This cap closes the rod end of a 50 mm bore air cylinder, guides the rod and bolts to the machine. Distances run from its mounting face, positive toward the barrel.
- Barrel: 50 mm bore, end face at 29.5; sealed by a 45 x 2.5 O-ring.
- Nose: reaches to -25 and starts as a 40 mm pilot.
- Four M8 tie rods on a 46.5 mm square, held by sleeve nuts 12.5 across and 25 long, just under the face; 8.7 kN each. The machine's four M8 screws thread into the same nuts and pull with 8.1 kN at most.
- 20 mm rod; bush 20 x 26 x 20; beaded rod seal 20 x 30 x 12.
- Cushion seal 24 x 33 x 7. An elastomer stop ring, 41 across and 5 high with a 42 mm bead, stands 1.5 proud of the inner end and stops the piston at 38, with blows to 10 kN. A groove in its back, 37 across, and holes through it carry the bypass's air.
- G1/4 port at 15, 8 below centre. On the same side, an M5 x 0.5 needle throttles a bypass round the cushion seal and must not screw out.
- Switch slots on the other three sides stay open to the front.
- 10 bar. 3,000 a year, plus a cushioned range using the same piece.

The shared use pays for a die, so the cap is gravity die cast in A356 and machined only where it seals, guides, bolts or carries air. The body has 1.6° of draft. Only the port pad's face is drawn without any, so it must be cast with stock, 0.5 mm at the front and 1.3 mm at the rear, and milled flat. Its outline is four lobes round the tie rods, with scoops between them that lead into the switch slots.

The bores step down from both ends to a 24 mm air bore. From the nose come 30 mm for the seal and 26 mm for the bush, which stops on the last step. From the spigot come 41 mm for the stop ring and 33 mm for the cushion seal. The ring's bead groove is 42 mm, which leaves 1.95 mm under the O-ring groove.

Nut holes are 25.3 mm deep, so each nut sits 0.3 mm under the face on a 4.2 mm floor. Less a small chamfer on the nut, its seat is 62 mm² and bears 8,700 / 62 = 140 MPa.

A 2 mm bleed hole meets the needle's bore. Three stakes at that bore's mouth form lugs that end the needle's opening.

The model, in CadQuery:

```python
"""Front cap."""

import math
import cadquery as cq

BORE = 50
CAP_L = 29.5
BOLT_SQUARE = 46.5  # ISO 15552 TG
BOLT = BOLT_SQUARE / 2
BOLTS = [(y * BOLT, z * BOLT) for y, z in ((1, 1), (-1, 1), (-1, -1), (1, -1))]
PILOT_D = 40 - 0.1  # ISO 15552, 40 d11
DRILL_POINT = 118
LEAD = 0.5  # lead-in chamfer
EDGE = 0.3  # broken edge
SLOT_SIDES = (0, -90, 180)
SLOT_FLOOR = 26.2
SKIN = 2.2
SPIGOT_D = BORE - 0.1  # centres the barrel
CAP_GROOVE_AT, CAP_GROOVE_W, CAP_GROOVE_D = 2.3, 3.2, 45.9  # from the barrel's seat
NUT_HOLE_D = 12.8
NUT_HOLE_L, TIE_HOLE_D = 25.3, 8.2  # the nut lies 0.3 under the face, on a seat of 62 mm2 that bears 140 MPa
PORT_AT = 15  # ISO 15552 PL
PORT_D = 13.157
PORT_THREAD_L = 13
PORT_SINK_D = 14
PORT_DRILL_D, PORT_DRILL_L = 11.8, 16
PORT_SPOT_D, PORT_SPOT_L = 19, 1
CAST_SQUARE_FRONT, CAST_SQUARE_REAR = 63.2, 64.8  # 1.6 degrees of draft
LOBE_EDGE = 0.5  # cast bevel round the lobes' front ends
FLANK_FRONT, FLANK_REAR = (13.7, 24.8), (2.5, 31.4)  # where each lobe's flank ends: across, height
SCOOP_W_FRONT, SCOOP_W_REAR, SCOOP_FLOOR_FRONT, SCOOP_R = 25.6, 22.8, 24.6, 0.6  # the scoops lead into the switch slots
RIB_FROM, RIB_KNEE, RIB_W_FRONT, RIB_W_REAR, RIB_ROOT_R = 16.5, 21.5, 7.8, 8.8, 0.5
RIB_TOPS = (29.9, 31.8, 32)  # heights at its front, knee and rear
PAD_W_FRONT, PAD_W_REAR, PAD_Y = 35, 36, -32.5  # flat pad round the port
NOSE_L, PILOT_L, NOSE_D_ROOT, NOSE_D_TIP, NOSE_EDGE = 25, 6, 38.8, 37.5, 1  # ISO 15552 l2 and VD
FRONT_SPIGOT_L = 7
SEAL_BORE_D = 30
SEAL_BORE_L = 13
SEAL_GROOVE_AT, SEAL_GROOVE_W, SEAL_GROOVE_D = 3, 2, 32.2
BUSH_D = 26
BUSH_L = 20
AIR_BORE_D = 24  # leaves a shoulder for the bush
CUSHION_BORE_D, CUSHION_BORE_L = 33, 7.2
BUMPER_BORE_D, BUMPER_BORE_L, BUMPER_GROOVE_D, BUMPER_GROOVE_W = 41, 3.5, 42, 2  # leaves a wall of 2 under the O-ring's groove
FRONT_PORT_DROP = 8
THROAT_D, THROAT_L = 10, 25.5  # from the port into the air bore
NEEDLE_X, NEEDLE_Z, NEEDLE_SINK_D, NEEDLE_BORE_D = 19, 11.5, 8, 6.5
NEEDLE_BORE_L, NEEDLE_DRILL_D, NEEDLE_DRILL_L = 10, 6.3, 10.5  # reamed for the O-ring, and drilled under the reamer
NEEDLE_THREAD, NEEDLE_PITCH, NEEDLE_TAP_L, NEEDLE_CORE_L = 5, 0.5, 20.2, 22.5
BLEED_D, BLEED_Y, BLEED_Z, SEAT_HOLE_D, SEAT_HOLE_L = 2, -13.5, 12.5, 3, 28  # by-pass round the cushion seal
STAKES, STAKE_TURN, STAKE_W, STAKE_OUT, STAKE_IN = 3, 60, 1.5, 4.5, 2.5  # three stakes end the needle's opening
STAKE_DENT, STAKE_LUG = 1.2, 1.5  # the lugs hold 700 N; 0.3 N m on the key presses on them with 490 at most
BUSH_X = SEAL_BORE_L - NOSE_L
FRONT_END = CAP_L + FRONT_SPIGOT_L
BUMPER_X = FRONT_END - BUMPER_BORE_L
CUSHION_X = BUMPER_X - CUSHION_BORE_L


def point_l(d):
    """Length of a twist drill's point."""
    return d / 2 / math.tan(math.radians(DRILL_POINT / 2))


def turned(points, plane="XY"):
    """A closed half section through the points, revolved about the plane's x axis."""
    return cq.Workplane(plane).polyline(points).close().revolve(360, (0, 0), (1, 0))


def hole(at, along, steps):
    """A stepped hole from its mouth inward; steps are (depth, diameter)."""
    points = [(steps[0][0], 0), *((depth, d / 2) for depth, d in steps)]
    if steps[-1][1]:
        points.append((steps[-1][0], 0))
    return turned(points, cq.Plane(origin=at, xDir=along, normal=(0, 0, 1)))


def drilled(d, depth):
    """The steps at the bottom of a drilled hole."""
    return [(depth, d), (depth + point_l(d), 0)]


def groove(at, width, d_top, d_root):
    """Four points of a square groove in a half section; a negative width runs toward -X."""
    return [(at, d_top / 2), (at, d_root / 2), (at + width, d_root / 2), (at + width, d_top / 2)]


def spigot(seat, length, way):
    """Half section of a cap's spigot with its O-ring groove, from the barrel's seat to the end face."""
    return [(seat, SPIGOT_D / 2), *groove(seat + way * CAP_GROOVE_AT, way * CAP_GROOVE_W, SPIGOT_D, CAP_GROOVE_D),
            (seat + way * (length - LEAD), SPIGOT_D / 2), (seat + way * length, SPIGOT_D / 2 - LEAD)]


NUT_HOLE = [(0, NUT_HOLE_D + 2 * LEAD), (LEAD, NUT_HOLE_D), (NUT_HOLE_L, NUT_HOLE_D), (NUT_HOLE_L, TIE_HOLE_D),
            (CAP_L - LEAD, TIE_HOLE_D), (CAP_L, TIE_HOLE_D + 2 * LEAD)]
PORT = [(0, PORT_SPOT_D), (PORT_SPOT_L, PORT_SPOT_D), (PORT_SPOT_L, PORT_SINK_D), (PORT_SPOT_L + (PORT_SINK_D - PORT_D) / 2, PORT_D),
        (PORT_THREAD_L, PORT_D), (PORT_THREAD_L, PORT_DRILL_D), *drilled(PORT_DRILL_D, PORT_DRILL_L)]
NEEDLE_CORE_D = NEEDLE_THREAD - NEEDLE_PITCH
NEEDLE_TAP_FROM = NEEDLE_DRILL_L + point_l(NEEDLE_DRILL_D - NEEDLE_THREAD)
NEEDLE_SEAT = NEEDLE_CORE_L + point_l(NEEDLE_CORE_D - SEAT_HOLE_D)
NEEDLE_HOLE = [(0, NEEDLE_SINK_D), ((NEEDLE_SINK_D - NEEDLE_BORE_D) / 2, NEEDLE_BORE_D), (NEEDLE_BORE_L, NEEDLE_BORE_D), (NEEDLE_BORE_L, NEEDLE_DRILL_D),
               (NEEDLE_DRILL_L, NEEDLE_DRILL_D), (NEEDLE_TAP_FROM, NEEDLE_THREAD), (NEEDLE_TAP_L, NEEDLE_THREAD), (NEEDLE_TAP_L, NEEDLE_CORE_D),
               (NEEDLE_CORE_L, NEEDLE_CORE_D), (NEEDLE_SEAT, SEAT_HOLE_D), *drilled(SEAT_HOLE_D, SEAT_HOLE_L)]


def lobed_outline(x, square, flank):
    """The front cap's outline: four lobes round the tie rods, which fall away toward the three slotted sides."""
    half = square / 2
    # middle of the arc that leaves the lobe's top level and ends on the flank
    run, drop = BOLT - flank[0], half - flank[1]
    r = (run**2 + drop**2) / (2 * drop)
    angle = math.atan2(run, r - drop) / 2
    middle = (BOLT - r * math.sin(angle), half - r + r * math.cos(angle))

    outline = cq.Workplane("YZ", origin=(x, 0, 0)).moveTo(-half, -BOLT)
    for turn in (90, 0, -90, 180):
        c, s = math.cos(math.radians(turn)), math.sin(math.radians(turn))

        def at(across, height):
            return (across * c - height * s, across * s + height * c)

        if turn in SLOT_SIDES:
            outline = (
                outline.threePointArc(at(-middle[0], middle[1]), at(-flank[0], flank[1]))
                .lineTo(*at(*flank))
                .threePointArc(at(*middle), at(BOLT, half))
            )
        else:
            outline = outline.lineTo(*at(BOLT, half))
        corner = BOLT + (half - BOLT) * math.sqrt(0.5)
        outline = outline.threePointArc(at(corner, corner), at(half, BOLT))
    return outline.close().val()


def upright(x, width, z0, z1):
    """A rectangle across the bore, above the axis."""
    return cq.Workplane("YZ", origin=(x, 0, (z0 + z1) / 2)).rect(width, z1 - z0).val()


def front_cap_block():
    """The cast body between the mounting face and the barrel: lobes, scoops, ribs and port pad."""
    scoop = cq.Workplane(obj=cq.Solid.makeLoft(
        [upright(0, SCOOP_W_FRONT, SCOOP_FLOOR_FRONT, BORE), upright(CAP_L, SCOOP_W_REAR, SLOT_FLOOR, BORE)], True))
    scoop = scoop.edges().filter(lambda e: e.Center().z < SLOT_FLOOR and abs(e.Center().y) > 1).fillet(SCOOP_R)

    rib_plan = (
        cq.Workplane("XY")
        .polyline([(RIB_FROM, -RIB_W_FRONT / 2), (CAP_L, -RIB_W_REAR / 2), (CAP_L, RIB_W_REAR / 2), (RIB_FROM, RIB_W_FRONT / 2)])
        .close()
        .extrude(BORE)
    )
    rib = (
        cq.Workplane("XZ")
        .polyline([(RIB_FROM, BOLT), (CAP_L, BOLT), *zip((CAP_L, RIB_KNEE, RIB_FROM), RIB_TOPS[::-1])])
        .close()
        .extrude(RIB_W_REAR, both=True)
        .intersect(rib_plan)
        .edges()
        .filter(lambda e: e.Center().z > BOLT + EDGE and e.Center().x < CAP_L - EDGE and abs(e.Center().y) > 1)
        .fillet(SCOOP_R)
    )

    block = cq.Workplane(obj=cq.Solid.makeLoft(
        [lobed_outline(0, CAST_SQUARE_FRONT - 2 * LOBE_EDGE, (FLANK_FRONT[0] + LOBE_EDGE, FLANK_FRONT[1])),
         lobed_outline(LOBE_EDGE, CAST_SQUARE_FRONT, FLANK_FRONT), lobed_outline(CAP_L, CAST_SQUARE_REAR, FLANK_REAR)], True))
    for turn in SLOT_SIDES:
        block = block.cut(scoop.rotate((0, 0, 0), (1, 0, 0), turn))
    for turn in SLOT_SIDES:
        block = block.union(rib.rotate((0, 0, 0), (1, 0, 0), turn))

    def is_root(e):
        c = e.Center()
        return (RIB_FROM - EDGE < c.x < CAP_L - EDGE and min(abs(c.y), abs(c.z)) < RIB_W_REAR / 2
                and max(abs(c.y), abs(c.z)) < SLOT_FLOOR)

    block = block.edges().filter(is_root).fillet(RIB_ROOT_R)
    pad = (
        cq.Workplane("XZ", origin=(0, PAD_Y, 0))
        .polyline([(0, -PAD_W_FRONT / 2), (CAP_L, -PAD_W_REAR / 2), (CAP_L, PAD_W_REAR / 2), (0, PAD_W_FRONT / 2)])
        .close()
        .extrude(-SKIN)
    )
    return block.union(pad)


def stakes(y, depth):
    """The stakes round the needle's opening, from y inward."""
    return (
        cq.Workplane("XZ", origin=(NEEDLE_X, y, NEEDLE_Z))
        .polarArray((STAKE_IN + STAKE_OUT) / 2, STAKE_TURN, 360, STAKES)
        .rect(STAKE_OUT - STAKE_IN, STAKE_W)
        .extrude(-depth)
    )


NOSE = [(-NOSE_L, NOSE_D_TIP / 2 - NOSE_EDGE), (NOSE_EDGE - NOSE_L, NOSE_D_TIP / 2), (-PILOT_L - (PILOT_D - NOSE_D_ROOT) / 2, NOSE_D_ROOT / 2),
        (-PILOT_L, PILOT_D / 2), (0, PILOT_D / 2)]
FRONT_BORE = [(-NOSE_L, SEAL_BORE_D / 2 + LEAD), (LEAD - NOSE_L, SEAL_BORE_D / 2), *groove(SEAL_GROOVE_AT - NOSE_L, SEAL_GROOVE_W, SEAL_BORE_D, SEAL_GROOVE_D),
              (BUSH_X, SEAL_BORE_D / 2), (BUSH_X, BUSH_D / 2 + LEAD), (BUSH_X + 2 * LEAD, BUSH_D / 2), (BUSH_X + BUSH_L, BUSH_D / 2),
              (BUSH_X + BUSH_L, AIR_BORE_D / 2), (CUSHION_X, AIR_BORE_D / 2), (CUSHION_X, CUSHION_BORE_D / 2), (BUMPER_X - EDGE, CUSHION_BORE_D / 2),
              (BUMPER_X, CUSHION_BORE_D / 2 + EDGE), (BUMPER_X, BUMPER_GROOVE_D / 2), (BUMPER_X + BUMPER_GROOVE_W, BUMPER_GROOVE_D / 2),
              (BUMPER_X + BUMPER_GROOVE_W, BUMPER_BORE_D / 2), (FRONT_END - LEAD, BUMPER_BORE_D / 2), (FRONT_END, BUMPER_BORE_D / 2 + LEAD)]
staked = True

cap = (
    front_cap_block()
    .union(turned([(-NOSE_L, 0), *NOSE, *spigot(CAP_L, FRONT_SPIGOT_L, 1), (FRONT_END, 0)]))
    .cut(turned([(-NOSE_L, 0), *FRONT_BORE, (FRONT_END, 0)]))
)
for y, z in BOLTS:
    cap = cap.cut(hole((0, y, z), (1, 0, 0), NUT_HOLE))
for steps in (PORT, [(0, THROAT_D), *drilled(THROAT_D, THROAT_L)]):
    cap = cap.cut(hole((PORT_AT, PAD_Y, -FRONT_PORT_DROP), (0, 1, 0), steps))
cap = cap.cut(hole((NEEDLE_X, PAD_Y, NEEDLE_Z), (0, 1, 0), NEEDLE_HOLE))
cap = cap.cut(hole((BUMPER_X, BLEED_Y, BLEED_Z), (-1, 0, 0), [(0, BLEED_D), *drilled(BLEED_D, BUMPER_X - NEEDLE_X)]))
if staked:
    cap = cap.cut(stakes(PAD_Y, STAKE_DENT)).union(stakes(PAD_Y + STAKE_DENT, STAKE_LUG))

result = cap
```
